A servo motor drives an actuator's screw by belt and must slide to tension it. This part carries the motor. Datum: motor axis at its flange face, z toward the belt; x away from the screw.

- Motor: pilot 30 × 2.5, four 4.5 mm flange holes on a 46 circle, 8 mm shaft.
- Belt housing's face at z 10: slots for M4 screws at x ±9, y ±21.5; a 35 mm wide guide opening along x, ending at x 24.5.
- An M3 screw along x, at y 0, z 14, pulls the motor outward.
- Pulley: 33 mm flange, from z 13.
- Motor housing: 70 × 66.5, centred at x 1, y 2.75, ending at z 0; M3 threads ±30.5 and ±28.75 from its centre.
- Travel: 2 mm inward, 1 mm outward.
- Belt load 68 N; shoves of 36 N m.
- 600 a year.

The plate has to place the motor square to the belt and let it slide, so it is milled from 6061.

A 4 mm rim closes the housing, with countersunk M3 holes. A 52 mm square pad adds 6 mm, which gives the M4 threads for motor and clamping screws 10 mm of metal.

On the pad a 34.8 mm round tongue runs in the 35 mm guide. It is 2 mm high and so stays 1 mm short of the pulley. It is drawn out to x 23.5, where a lug 6 mm thick and 7 mm high takes the M3 pulling screw. The lug clears the pulley's flange by 1 mm.

Four M4 screws at 1.2 N m clamp with about 1,500 N each. At a friction of 0.15 they hold 900 N against the belt's 68 N. A sideways shove, along x, tips the plate about the pad's edge, which lies 17 mm from one pair of screws and 35 mm from the other. It adds about 36,000 × 35 / (2 × (35² + 17²)) = 420 N to each of the farther two.

The part in CadQuery (millimetres):

```python
"""Motor plate. The motor's axis is at x 69, y 31 here, and its flange face at z 0."""

import math
import cadquery as cq

CLEAR = {2.5: 2.9, 3: 3.4, 4: 4.5}
SINK_D = 6.72  # head of an ISO 10642 M3
LEAD_IN = 0.5
FOOT = 0.5  # the lower edge of this plate and of the motor housing lies this far above y = 0
AXIS_H = 31
MOTOR_PILOT_D = 30
MOTOR_PCD = 46
MOTOR_HOLES = [(s * MOTOR_PCD / 8 ** 0.5, t * MOTOR_PCD / 8 ** 0.5) for t in (-1, 1) for s in (-1, 1)]
BELT_PITCH = 3
BELT_TEETH = 78
PULLEY_TEETH = 32
CENTRES = (BELT_TEETH - PULLEY_TEETH) * BELT_PITCH / 2
BELT_BAY_W = 35
HOUSING_ROW = 21.5
TENSION_SCREWS = [(CENTRES + s * 9, AXIS_H + t * HOUSING_ROW) for t in (-1, 1) for s in (-1, 1)]
CAN_W, CAN_H, CAN_R, CAN_X, CAN_INSET = 70, 67, 3, 70, 4.5
CAN_Y = (FOOT + CAN_H) / 2  # its middle
CAN_SCREWS = [(CAN_X + s * (CAN_W / 2 - CAN_INSET), y) for y in (FOOT + CAN_INSET, CAN_H - CAN_INSET) for s in (-1, 1)]
MOTOR_PLATE_T, PAD_T, PAD_W, PAD_R = 4, 6, 52, 6
MOTOR_SEAT, MOTOR_WAY_D = 3, 20
TONGUE_D, TONGUE_L, TONGUE_REACH, TONGUE_TIP_R = BELT_BAY_W - 0.2, 2, 23.5, 8  # runs in the belt plate's slide
DRAW_LUG_T, DRAW_LUG_H, DRAW_Z = 6, 7, 4  # a screw from the far side draws the motor by this lug
PAD_TOP = MOTOR_PLATE_T + PAD_T


def tongue(height):
    """Round where the slide guides it, and drawn out to carry the lug."""
    r, tip = TONGUE_D / 2, TONGUE_REACH - TONGUE_TIP_R
    slant = math.acos((r - TONGUE_TIP_R) / tip)
    x, y = math.cos(slant), math.sin(slant)
    return (
        cq.Workplane("XY", origin=(CENTRES, AXIS_H, PAD_TOP))
        .moveTo(r * x, r * y)
        .threePointArc((-r, 0), (r * x, -r * y))
        .lineTo(tip + TONGUE_TIP_R * x, -TONGUE_TIP_R * y)
        .threePointArc((TONGUE_REACH, 0), (tip + TONGUE_TIP_R * x, TONGUE_TIP_R * y))
        .close()
        .extrude(height)
    )


plate = (
    cq.Workplane("XY", origin=(CAN_X, CAN_Y, 0))
    .box(CAN_W, CAN_H - FOOT, MOTOR_PLATE_T, centered=(True, True, False))
    .edges("|Z").fillet(CAN_R)
    .faces(">Z").edges().chamfer(LEAD_IN)
)
pad = (
    cq.Workplane("XY", origin=(CENTRES, AXIS_H, MOTOR_PLATE_T))
    .box(PAD_W, PAD_W, PAD_T, centered=(True, True, False))
    .edges("|Z").fillet(PAD_R)
)
draw_lug = tongue(DRAW_LUG_H).intersect(
    cq.Workplane("XY", origin=(CENTRES + TONGUE_REACH, AXIS_H, PAD_TOP))
    .box(2 * DRAW_LUG_T, TONGUE_D, DRAW_LUG_H, centered=(True, True, False))
)
plate = plate.union(pad).union(tongue(TONGUE_L)).union(draw_lug)

# M3
draw_thread = cq.Workplane("YZ", origin=(CENTRES + TONGUE_REACH, AXIS_H, PAD_TOP + DRAW_Z))
plate = plate.copyWorkplane(draw_thread).circle(3 / 2).cutBlind(-DRAW_LUG_T)

motor_axis = cq.Workplane("XY", origin=(CENTRES, AXIS_H, 0))
plate = (
    plate.copyWorkplane(motor_axis).circle(MOTOR_PILOT_D / 2).cutBlind(MOTOR_SEAT)
    .faces("<Z").edges(cq.selectors.RadiusNthSelector(-1)).chamfer(LEAD_IN)
)
plate = plate.copyWorkplane(motor_axis).circle(MOTOR_WAY_D / 2).cutBlind(PAD_TOP + TONGUE_L)

# M4
plate = (
    plate.copyWorkplane(cq.Workplane("XY"))
    .pushPoints([(CENTRES + x, AXIS_H + y) for x, y in MOTOR_HOLES] + TENSION_SCREWS)
    .circle(4 / 2)
    .cutBlind(PAD_TOP)
)

plate = (
    plate.copyWorkplane(cq.Workplane("XY", origin=(0, 0, MOTOR_PLATE_T)))
    .pushPoints(CAN_SCREWS)
    .cskHole(CLEAR[3], SINK_D, 90)
)

result = plate
```
